Carries a robotic hand's thumb and its curl motor, and swings 110° across the palm. Datum: swing axis z; mm.
- Drive hub: 6 mm body, 12 mm flange at z −1 to −2.2. A sprung 13 mm washer at z −6.2 clamps this piece to it, slipping at 0.22 N·m.
- Lower pivot: 2.5 mm pin, free between z −48 and −26.
- Stop with the thumb out: a post of the palm, 18 to 26 out and 6.4 behind the axis, at z −40 to −35.
- The palm's front rim is 6.4 in front of the axis. Outside the arms' slots (15 high, at z 0 and −38), keep beyond radius 35, narrowing to 22.5 at z −68.
- Thumb joint: 100 out, z 13, 3 behind the axis; the thumb points 49° above outward. Tongue 12.4 wide, 10.6 radius; 4 × 45 shoulder screw, M3 nut; stop 3 past the joint.
- Motor 24 × 12 × 10, with an 18 mm spool and 6 mm journal. String: 68 N, through a 3 mm eyelet. The motor's leads go to the palm, with a 4.2 × 2.8 plug.
- Check cord: 0.8 mm, 65 N, from the journal to a knot held in this piece. It comes taut when the thumb is straight, and so stops the motor.
- Opening band: 21 span. A cover closes the front, on two M2 screws in melted-in inserts.

The thumb's motor has to travel with it, or its string would change length as the thumb swings. So this is a box, 30 mm deep with 4 mm walls, open at the front for the motor, with the thumb's fork at the outer corner.

Two arms reach in through the slots. The upper one is 4 mm thick, and its eye is stepped down under the hub's flange so that the washer can clamp it. The lower one is 5 mm thick and runs on the pin. They stand about 35 mm apart, which keeps the thumb from sagging. Both are 12.8 mm wide, flush with the rim. At 0.22 N·m the upper arm bends with 220 / (4 × 12.8² / 6) = 2 MPa.

A casing and a saddle hold motor and journal. The eyelet's hole points along the string from the spool. The shoulder screw goes in through a counterbore, and a hexagon pocket holds its nut. It is printed in PLA on its back, with supports under the arms and the fork's tips.

The part in FreeCAD (millimetres):

```python
"""Thumb palm, drawn from the middle of the palm's wrist face: x toward the thumb, y back, z up.

SWING is the brief's datum: its z is the swing axis, which leans 19 degrees toward the thumb.
"""

import math
import FreeCAD as App
import Part
from FreeCAD import Vector

PLAY = 0.3  # between printed faces
RUN = 0.4  # on the diameter of a printed pivot
SNUG = 0.1  # a side, round a motor
BOND = 0.1  # a side, for glue
LEAD_IN = 0.5
FAR = 300  # length of a cut that goes right through
N20_W = 12
N20_H = 10
N20_GEARS = 9
N20_CAN = 15
N20_L = N20_GEARS + N20_CAN
N20_BOSS = 4
LEAD_ROOM = 4.5  # behind a motor, for its tags and leads
JOURNAL_D = 6  # stub of the spool: it runs in a saddle, which shares the side load with the gearbox
SADDLE_D = JOURNAL_D + 2 * SNUG
M2_INSERT, M2_INSERT_L = 3, 4
M3_NUT = 5.5
RIM = -20
BACK_EDGE = 3
TOWER_BLEND = 1
MOTOR_Y = -5
FRONT = 9.5  # from a digit's base joint to its palm side
KNUCKLE_Y = RIM + FRONT
FORK = 13
PIVOT_D = 4  # the thumb's
TONGUE_R = 10.6
STRING_Y, STRING_D = -6.4, 0.5
EYE_D = 3
EYE_L = 3
EYE_FLANGE = 4.4
EYE_FLANGE_T = 1
EYE_SEAT = EYE_D + 2 * BOND
EYE_ROOM = EYE_FLANGE + RUN
HEEL_Z = 3  # the base joint's stop
HOOK_D, HOOK_HEAD, HOOK_H = 6, 8.5, 4.2  # posts for the elastics
ELASTIC, BAND_EDGE_R = 1.2, 1.5  # their section, and the radius of each edge that they bend over
THUMB_SPINE, THUMB_SCOOP, THUMB_HOOK_Z = 16.3, 13.3, -10
THUMB_BORE = PIVOT_D + RUN
SPOOL_W, SPOOL_GAP = 7, 2
SPOOL_CORE, SPOOL_GROOVE, SPOOL_FLANGE, SPOOL_JOURNAL = 6, 2.4, 3, 6  # the flange at the motor is the thick one
SPOOL_Z = SPOOL_GAP + SPOOL_FLANGE + SPOOL_GROOVE / 2  # from the gearbox's face to the string
SPOOL_STOP = SPOOL_GAP + SPOOL_W + 0.4
WINCH_R = (SPOOL_CORE + STRING_D) / 2
WINDING = 1  # the sense in which the spool takes its string up
CORD_ROOM, CORD_ROOM_L, CORD_WALL, CORD_KNOT = 12, 3, 2.5, 3.2
CORD_SLIT, CORD_SLIT_Y = 1, -2  # its width, and its floor, in line with the taut cord
SADDLE_Z, SADDLE_END = SPOOL_STOP + CORD_ROOM_L, SPOOL_STOP + SPOOL_JOURNAL
SADDLE_TOP, SADDLE_HALF = 1 - N20_H / 2, CORD_ROOM / 2 + CORD_WALL
SWING_AT, SWING_Y, SWING_LEAN, SWING_MOTOR_Z = (48.5, 68), -13.6, 19, 1
CASING_W = 18
ARM_R = SWING_Y - RIM
DRIVE_ARM, LOWER_ARM = (-5, -1), (-40, -35)
HUB_D = 6
HUB_FLANGE = 12
HUB_FLANGE_T = 1.2
HUB_GAP = SWING_MOTOR_Z - DRIVE_ARM[1]
WASHER_Z = HUB_GAP + HUB_FLANGE_T + DRIVE_ARM[1] - DRIVE_ARM[0]
SWING_PIN = 2.5
THUMB_INNER = [(50, -1.5), (77, 39), (90.5, 77.5)]
THUMB_OUTER = [(146, 87), (129, 38), (107.5, 8)]
THUMB_CORNERS = (15.5, 12)
THUMB_POINT_R = 0.8  # a bead can't lay a sharp point
THUMB_BACK, THUMB_FLOOR, THUMB_WALL = 10, 7, 4
THUMB_TOWERS, THUMB_TOWER_D = [(77.5, 16), (124.5, 65.5)], 9.5
THUMB_AT, THUMB_RISE = (147.5, 48), 30
THUMB_LUG_TOP = 8.5
THUMB_CLEVIS = [(7, -56), (13, -56), (19.3, THUMB_LUG_TOP), (-19, THUMB_LUG_TOP), (-19, -8)]
THUMB_MOTOR_AT, THUMB_MOTOR_Y, THUMB_MOTOR_LEAN = (109.5, 39.5), -9, 18
PIVOT_L = 45
PIVOT_X = -34
PIVOT_SEAT = 8.5
PIVOT_BOSS = 7
THUMB_OUTLET_L, THUMB_NOTCH = 16, 10.5  # the string's hole through clevis and wall, and the notch that squares its inner end
THUMB_WAY_Z, THUMB_WAY_D = -8.5, 5.6  # the hole under the drive arm that the motor's plug goes through


def spot(at, y, lean=0):
    """A place on the palm, leaning toward the thumb."""
    return App.Placement(Vector(at[0], y, at[1]), App.Rotation(Vector(0, 1, 0), lean))


def shift(x, y, z):
    return App.Placement(Vector(x, y, z), App.Rotation())


def put(place, shape):
    return shape.transformed(place.toMatrix())


SWING = spot(SWING_AT, SWING_Y, SWING_LEAN)
THUMB_BASE = spot(THUMB_AT, KNUCKLE_Y, 90 - THUMB_RISE)
THUMB_MOTOR = spot(THUMB_MOTOR_AT, THUMB_MOTOR_Y, 180 - THUMB_MOTOR_LEAN)


def block(x, y, z):
    """A box between three pairs of limits."""
    return Part.makeBox(abs(x[1] - x[0]), abs(y[1] - y[0]), abs(z[1] - z[0]), Vector(min(x), min(y), min(z)))


def rod(d, start, end):
    along = Vector(*end) - Vector(*start)
    return Part.makeCylinder(d / 2, along.Length, Vector(*start), along)


def bore(d, start, end):
    """A hole with a lead-in at its start."""
    along, r = Vector(*end) - Vector(*start), d / 2
    length = along.Length
    points = [(0, 0), (r + LEAD_IN, 0), (r, LEAD_IN), (r, length), (0, length), (0, 0)]
    profile = Part.Face(Part.makePolygon([Vector(x, 0, z) for x, z in points]))
    hole = profile.revolve(Vector(0, 0, 0), Vector(0, 0, 1), 360)
    return put(App.Placement(Vector(*start), App.Rotation(Vector(0, 0, 1), along)), hole)


def u_slot(d, z0, z1, reach=N20_H):
    """A round-bottomed slot along z, open toward -y."""
    r = d / 2
    arc = Part.Arc(Vector(r, 0, z0), Vector(0, r, z0), Vector(-r, 0, z0)).toShape()
    sides = Part.makePolygon([Vector(-r, 0, z0), Vector(-r, -reach, z0), Vector(r, -reach, z0), Vector(r, 0, z0)])
    return Part.Face(Part.Wire([arc] + sides.Edges)).extrude(Vector(0, 0, z1 - z0))


def outlet(motor, way, base, surface):
    """The eyelet by which a string leaves its palm, sunk in the face at that height under the base joint; it points along the string from the spool."""
    seat = base * shift(0, STRING_Y, surface - EYE_FLANGE_T)
    at = motor.inverse().multVec(seat.Base)
    toward = Vector(at.x, at.y, 0)
    turn = App.Rotation(Vector(0, 0, 1), way * math.degrees(math.acos(WINCH_R / toward.Length)))
    tangent = turn.multVec(toward * (WINCH_R / toward.Length)) + Vector(0, 0, SPOOL_Z)
    along = seat.Base - motor.multVec(tangent)
    across = Vector(0, 1, 0).cross(along)
    return App.Placement(seat.Base, App.Rotation(across, along.cross(across), along, "ZXY"))


THUMB_OUTLET = outlet(THUMB_MOTOR, WINDING, THUMB_BASE, -TONGUE_R - 0.6)


def outlet_hole(length):
    """The seat of an outlet's eyelet; the room of its flange is open toward the palm side, where a curled digit's string goes."""
    return rod(EYE_SEAT, (0, 0, 0), (0, 0, -length)).fuse(u_slot(EYE_ROOM, 0, EYE_L))


def band_edge(y, z, way, half=FORK / 2):
    """What is taken off a stop's back edge at (y, z), to round it for the elastics; the stop looks along way in z."""
    corner = block((-half, half), (y - BAND_EDGE_R, y + BAND_EDGE_R), (z - BAND_EDGE_R, z + BAND_EDGE_R))
    y, z = y - BAND_EDGE_R, z - way * BAND_EDGE_R
    return corner.cut(rod(2 * BAND_EDGE_R, (-half - 1, y, z), (half + 1, y, z)))


def motor_pocket():
    """Room for an N20, open toward -y with a lead-in: its body, its tags and its shaft."""
    opening, mouth, side = -N20_H, 1 - N20_H / 2, N20_W / 2 + SNUG
    right = [(side + LEAD_IN, opening), (side + LEAD_IN, mouth), (side, mouth + LEAD_IN), (side, N20_H / 2)]
    points = right + [(-x, y) for x, y in reversed(right)] + right[:1]
    body = Part.Face(Part.makePolygon([Vector(x, y, SNUG) for x, y in points])).extrude(Vector(0, 0, -N20_L - 2 * SNUG))
    tags = block((-5, 5), (opening, 3), (-N20_L - LEAD_ROOM, -N20_L))
    shaft = block((-N20_BOSS / 2 - PLAY, N20_BOSS / 2 + PLAY), (opening, N20_BOSS / 2 + PLAY), (0, 2))
    return body.multiFuse([tags, shaft]).removeSplitter()


def journal_room(way):
    """Beyond a spool: the check cord's chamber, its slit and the room of its knot, away from the digit; then the journal's saddle."""
    reach = MOTOR_Y - RIM
    return u_slot(CORD_ROOM, SPOOL_STOP, SADDLE_Z, reach).multiFuse([
        u_slot(SADDLE_D, SADDLE_Z, SADDLE_END, reach),
        block((0, way * SADDLE_HALF), (-reach, CORD_SLIT_Y), (SADDLE_Z - CORD_SLIT, SADDLE_Z)),
        block((way * SADDLE_HALF, way * (SADDLE_HALF + CORD_KNOT)), (-reach, CORD_SLIT_Y + CORD_KNOT / 2), (SPOOL_STOP, SADDLE_Z + CORD_KNOT / 2)),
    ]).removeSplitter()


def hook(root, bands=1):
    """A post for a set of elastics, standing toward +y on a foot that reaches down by root."""
    neck, top = bands * ELASTIC + 0.4, HOOK_H + (bands - 1) * ELASTIC
    points = [(0, -root), (HOOK_D / 2, -root), (HOOK_D / 2, neck), (HOOK_HEAD / 2, neck + (HOOK_HEAD - HOOK_D) / 2),
              (HOOK_HEAD / 2, top), (0, top), (0, -root)]
    profile = Part.Face(Part.makePolygon([Vector(x, y, 0) for x, y in points]))
    return profile.revolve(Vector(0, 0, 0), Vector(0, 1, 0), 360)


def motor_casing(depth):
    """The block round a single N20, open at the tags' end."""
    front, rear = SPOOL_GAP - 0.5, -N20_L - 3.5
    casing = block((-CASING_W / 2, CASING_W / 2), (1 - N20_H / 2, depth), (rear, front))
    return casing.makeFillet(1.2, [e for e in casing.Edges if e.BoundBox.XLength < 0.01 and e.BoundBox.ZLength < 0.01])


def spool_saddle(depth):
    """A post for the journal of a spool that has no casing round it."""
    return block((-SADDLE_HALF, SADDLE_HALF), (SADDLE_TOP, depth), (SPOOL_STOP, SADDLE_END + 2))


def tower(d, at, floor):
    """A screw's tower, level with the rim and blended into the floor."""
    r, b = d / 2, TOWER_BLEND
    blend = Part.Arc(Vector(r, floor - b, 0), Vector(r + b - b * math.sqrt(0.5), floor - b + b * math.sqrt(0.5), 0), Vector(r + b, floor, 0)).toShape()
    points = [(r + b, floor), (r + 2 * b, floor), (r + 2 * b, floor + 1), (0, floor + 1), (0, RIM), (r, RIM), (r, floor - b)]
    sides = Part.makePolygon([Vector(x, y, 0) for x, y in points])
    post = Part.Face(Part.Wire([blend] + sides.Edges)).revolve(Vector(0, 0, 0), Vector(0, 1, 0), 360)
    return put(spot(at, 0), post)


def thumb_outline(y, inset=0):
    """The housing's outline at y, drawn in by inset."""
    inner = Part.Circle(*[Vector(x, y, z) for x, z in THUMB_INNER])
    outer = Part.Circle(*[Vector(x, y, z) for x, z in THUMB_OUTER])

    def corner(left, right, up, circle, grow, depth):
        """Where a corner's round has its centre, depth in from line and arc, and where it meets them."""
        start = Vector(left[0], y, left[1])
        along = (Vector(right[0], y, right[1]) - start).normalize()
        inward = Vector(-along.z, 0, along.x) * up
        start = start + inward * depth
        foot = start + along * (circle.Center - start).dot(along)
        centre = foot + along * math.sqrt((circle.Radius + grow * depth) ** 2 - (circle.Center - foot).Length ** 2)
        on_line = centre - inward * (depth - inset)
        on_arc = circle.Center + (centre - circle.Center).normalize() * (circle.Radius + grow * inset)
        return centre, on_line, on_arc

    def arc(centre, start, end):
        """Counterclockwise, as seen from the front."""
        circle = Part.Circle(centre, Vector(0, -1, 0), (start - centre).Length)
        return Part.ArcOfCircle(circle, circle.parameter(start), circle.parameter(end)).toShape()

    bottom, top = (THUMB_INNER[0], THUMB_OUTER[-1], 1), (THUMB_INNER[-1], THUMB_OUTER[0], -1)
    point, point_line, point_arc = corner(*bottom, inner, 1, inset + THUMB_POINT_R)
    heel, heel_line, heel_arc = corner(*bottom, outer, -1, THUMB_CORNERS[1])
    tip, tip_line, tip_arc = corner(*top, outer, -1, THUMB_CORNERS[0])
    sharp = corner(*top, inner, 1, inset)[0]
    return Part.Wire([
        Part.LineSegment(point_line, heel_line).toShape(),
        arc(heel, heel_line, heel_arc),
        arc(outer.Center, heel_arc, tip_arc),
        arc(tip, tip_arc, tip_line),
        Part.LineSegment(tip_line, sharp).toShape(),
        arc(inner.Center, point_arc, sharp),
        arc(point, point_arc, point_line),
    ])


def thumb_clevis():
    back = THUMB_BACK - KNUCKLE_Y
    outline = Part.makePolygon([Vector(x, -FRONT, z) for x, z in THUMB_CLEVIS + THUMB_CLEVIS[:1]])
    cheeks = Part.Face(outline).extrude(Vector(0, FRONT + back, 0))
    cheeks = cheeks.makeFillet(LEAD_IN, [e for e in cheeks.Edges if e.BoundBox.ZMin > THUMB_LUG_TOP - 0.01 and e.BoundBox.XLength < 0.01])
    side = rod(2 * (THUMB_SCOOP - 0.6), (-FAR, 0, 0), (FAR, 0, 0)).multiFuse([
        block((-FAR, FAR), (-FRONT, 0), (0, THUMB_LUG_TOP)),
        block((-FAR, FAR), (-back, back), (HEEL_Z - FAR, HEEL_Z)),
    ]).removeSplitter()
    return put(THUMB_BASE, cheeks.common(side))


def thumb_arm(z0, z1, reach):
    arc = Part.Arc(Vector(0, ARM_R, z0), Vector(-ARM_R, 0, z0), Vector(0, -ARM_R, z0)).toShape()
    sides = Part.makePolygon([Vector(0, -ARM_R, z0), Vector(reach, -ARM_R, z0), Vector(reach, ARM_R, z0), Vector(0, ARM_R, z0)])
    return Part.Face(Part.Wire([arc] + sides.Edges)).extrude(Vector(0, 0, z1 - z0))


def thumb_arms():
    drive, lower = thumb_arm(*DRIVE_ARM, 40), thumb_arm(*LOWER_ARM, 36)
    lower = lower.makeFillet(LEAD_IN, [e for e in lower.Edges if e.BoundBox.ZMax < LOWER_ARM[0] + 0.01])
    # the drive arm's eye is stepped down under the hub's flange
    top, bottom = DRIVE_ARM[1] - HUB_FLANGE_T, SWING_MOTOR_Z - WASHER_Z
    drive = drive.fuse(rod(HUB_FLANGE, (0, 0, bottom), (0, 0, top)))
    drive = drive.cut(rod(2 * ARM_R + 1, (0, 0, top), (0, 0, DRIVE_ARM[1])))
    drive = drive.cut(bore(HUB_D + 2 * SNUG, (0, 0, top), (0, 0, bottom))).removeSplitter()
    lower = lower.cut(bore(SWING_PIN + RUN, (0, 0, LOWER_ARM[0]), (0, 0, LOWER_ARM[1])))
    return [put(SWING, drive), put(SWING, lower)]


def on_seat(edge):
    """Whether an edge ends on the wall of the pivot's seat."""
    ends = [THUMB_BASE.inverse().multVec(v.Point) for v in edge.Vertexes]
    return all(math.hypot(p.y, p.z) < PIVOT_SEAT / 2 + 0.01 for p in ends)


deep, half = THUMB_FLOOR + 1, FORK / 2
housing = Part.makeLoft([thumb_outline(y, inset) for y, inset in ((RIM, 0), (THUMB_BACK - BACK_EDGE, 0), (THUMB_BACK, BACK_EDGE))], True, True)
housing = housing.removeSplitter()
housing = housing.cut(put(THUMB_BASE, rod(PIVOT_SEAT, (PIVOT_X - 20, 0, 0), (PIVOT_X, 0, 0))))
mouth = [e for e in housing.Edges if type(e.Curve) not in (Part.Line, Part.Circle) and on_seat(e)]
housing = housing.makeFillet(LEAD_IN, mouth)  # the seat's mouth
housing = housing.fuse(thumb_clevis()).removeSplitter()
housing = housing.multiFuse(thumb_arms()).removeSplitter()
pivot_boss = put(THUMB_BASE, block((-FAR, 0), (-PIVOT_BOSS, FAR), (-PIVOT_BOSS, FAR)))
cavity = Part.Face(thumb_outline(RIM, THUMB_WALL)).extrude(Vector(0, THUMB_FLOOR - RIM, 0))
housing = housing.cut(cavity.cut(pivot_boss))
rib = block((-1.5, 1.5), (N20_H / 2, deep - THUMB_MOTOR_Y), (-38, -N20_L))  # rib from the casing to the wall
for shape in (rib, motor_casing(deep - THUMB_MOTOR_Y), spool_saddle(deep - THUMB_MOTOR_Y)):
    housing = housing.fuse(put(THUMB_MOTOR, shape)).removeSplitter()
housing = housing.cut(put(THUMB_MOTOR, journal_room(WINDING)))
housing = housing.cut(put(THUMB_MOTOR, motor_pocket()))
for x, z in THUMB_TOWERS:
    housing = housing.fuse(tower(THUMB_TOWER_D, (x, z), THUMB_FLOOR)).removeSplitter()
    housing = housing.cut(bore(M2_INSERT, (x, RIM, z), (x, RIM + M2_INSERT_L + 2, z)))

# the clevis: its slot, the elastic's recess and post, the pivot, the string's hole
for shape in (
    block((-half, half), (-FRONT, TONGUE_R + 0.6), (-TONGUE_R - 0.6, HEEL_Z)),
    block((-half, half), (-FRONT, FAR), (HEEL_Z, FAR)),
    block((-half, half), (THUMB_SPINE, FAR), (THUMB_HOOK_Z - HOOK_HEAD / 2 - 2, HEEL_Z)),
    band_edge(THUMB_SPINE, HEEL_Z, 1),
):
    housing = housing.cut(put(THUMB_BASE, shape))
housing = housing.fuse(put(THUMB_BASE * shift(0, THUMB_SPINE, THUMB_HOOK_Z), hook(1))).removeSplitter()
for x0, x1 in ((PIVOT_X, -half), (half, PIVOT_X + PIVOT_L)):
    housing = housing.cut(put(THUMB_BASE, bore(THUMB_BORE, (x0, 0, 0), (x1, 0, 0))))
nut_r = (M3_NUT / 2 + SNUG) / math.cos(math.radians(30))
nut_angles = [math.radians(60 * (k % 6)) for k in range(7)]
nut = Part.makePolygon([Vector(PIVOT_X + PIVOT_L, nut_r * math.sin(a), nut_r * math.cos(a)) for a in nut_angles])
housing = housing.cut(put(THUMB_BASE, Part.Face(nut).extrude(Vector(20, 0, 0))))  # holds the M3 nut
housing = housing.cut(put(THUMB_OUTLET, outlet_hole(THUMB_OUTLET_L)))
housing = housing.cut(put(THUMB_OUTLET, block((-EYE_ROOM, 0), (-FRONT, EYE_SEAT), (-THUMB_OUTLET_L, -THUMB_NOTCH))))
housing = housing.cut(put(SWING, rod(THUMB_WAY_D, (30, 0, THUMB_WAY_Z), (44, 0, THUMB_WAY_Z))))

result = housing.removeSplitter()
Part.show(result)
```
